A vertical mast slides between two identical upright walls, front and rear, and one such pair is built a year. Heights are from the wall's foot, and distances from the mast's axis.

Each wall holds four plastic pads, 70 × 140 mm, centred 78 mm to each side at heights of 80 and 560 mm. Their seats lie 200 mm from the axis. Each pad has two M8 screws 46 mm apart across it. The front pads are also pushed inward by two M16 set screws, 70 mm apart vertically. Braces meet the wall's edges at ±160 mm, and the mast's end stop needs its top at 640 mm. Two M18 sensors pass through at −130 mm, at heights of 190 and 440 mm.

A pad normally pushes outward with about 3 kN. If one lift drive fails, one rear pad can push sideways with 16 kN. The front pads stand 10 mm off their seats and have side play on the mast, so they take none of this push.

The 16 kN sideways push is too much to leave to two M8 screws, so each pad sits in a pocket 15 mm deep. A rear pad fills that depth and bears on the pocket's flank with 16,000 / (140 × 15) = 7.6 MPa, which plastic can stand for an emergency. The pocket is 70.1 mm wide, so the pad hardly shifts.

The wall is S355 flat bar, 320 × 640 × 35 mm, sawn and then milled. Behind the pockets 20 mm remains, enough thread for the M16 set screws and the M8 screws.

Each pocket runs out at the wall's top or bottom. The cutter can enter from the edge, and only the inner corners keep its 11 mm radius. The pocket is 165 mm long, so that radius starts 4 mm beyond the pad's end.

Both walls get the set screw threads, though only the front one uses them, which keeps them one piece. Two 18.5 mm holes take the sensors. Four 9 mm holes clamp the wall during milling.

The part in build123d (millimetres):

```python
"""Guide wall, lying on its outer face: x = 0 is in line with the mast's axis, y runs up from the wall's foot, and the top face, z = 35, is the one toward the mast, 185 from its axis."""

from types import SimpleNamespace as Sizes
from build123d import *

BOTH = (-1, 1)
CLEAR = {3: 3.2, 4: 4.5, 5: 5.5, 6: 6.6, 8: 9, 10: 11, 12: 13.5, 16: 17.5, 18: 18.5, 20: 22, 24: 26}
GROUND = 0.5
SEAT_CORNER = 11
SWITCH = Sizes(thread=18, length=80, nut=4, gap=3, recessed=8)  # the M18 sensors, IEC 60947-5-2
GUIDE = Sizes(y=185, wall=(320, 640, 35), foot=145, rib=12, seat=(70, 30, 20), bolts=(130, 95), pads=(80, 560), pocket=(165, 15), switch_x=130, switches=(190, 440))
PAD = Sizes(size=(70, 140), rear=50, front=30, play=0.05, side=0.05, loose=2, sleeve=20, screws=46, backing=8, gap=2, give=1.5, jack=(16, 25), jacks=70)
GUIDE_BAR = Sizes(width=20 - 2 * GROUND, height=50 - GROUND, x=78, face=176)  # the mast's upright bars, on which the pads slide


def row(pitch, count):
    return [(k - (count - 1) / 2) * pitch for k in range(count)]


def grid(dx, dy, x=0, y=0):
    return [(x + i * dx / 2, y + j * dy / 2) for i in BOTH for j in BOTH]


def holes(d, points):
    """Holes right through, along z, in the part being built."""
    with Locations(*points):
        Hole(d / 2)


def pad_places():
    return [(side * GUIDE_BAR.x, z) for side in BOTH for z in GUIDE.pads]


def pad_jacks():
    return [(x, z + dz) for x, z in pad_places() for dz in row(PAD.jacks, 2)]


def pad_pockets():
    """Size and middles; each pocket runs out at an end of the wall."""
    length = GUIDE.pocket[0] + 2 * SEAT_CORNER
    return (PAD.size[0] + 2 * PAD.side, length), grid(2 * GUIDE_BAR.x, GUIDE.wall[1] - 2 * GUIDE.pocket[0] + length, 0, GUIDE.wall[1] / 2)


def guide_clamping_holes():
    # they hold a guide wall while its pockets are milled
    return grid(GUIDE.bolts[0], GUIDE.pocket[0], 0, GUIDE.wall[1] / 2)


(width, height, thick), (pocket, middles) = GUIDE.wall, pad_pockets()
with BuildPart() as wall:
    Box(width, height, thick, align=(Align.CENTER, Align.MIN, Align.MIN))
    with BuildSketch(Plane.XY.offset(thick)), Locations(*middles):
        RectangleRounded(*pocket, SEAT_CORNER)
    extrude(amount=-GUIDE.pocket[1], mode=Mode.SUBTRACT)
    holes(8, [(x + dx, z) for x, z in pad_places() for dx in row(PAD.screws, 2)])
    holes(PAD.jack[0], pad_jacks())
    holes(CLEAR[SWITCH.thread], [(-GUIDE.switch_x, z) for z in GUIDE.switches])
    holes(CLEAR[8], guide_clamping_holes())

result = wall.part
```
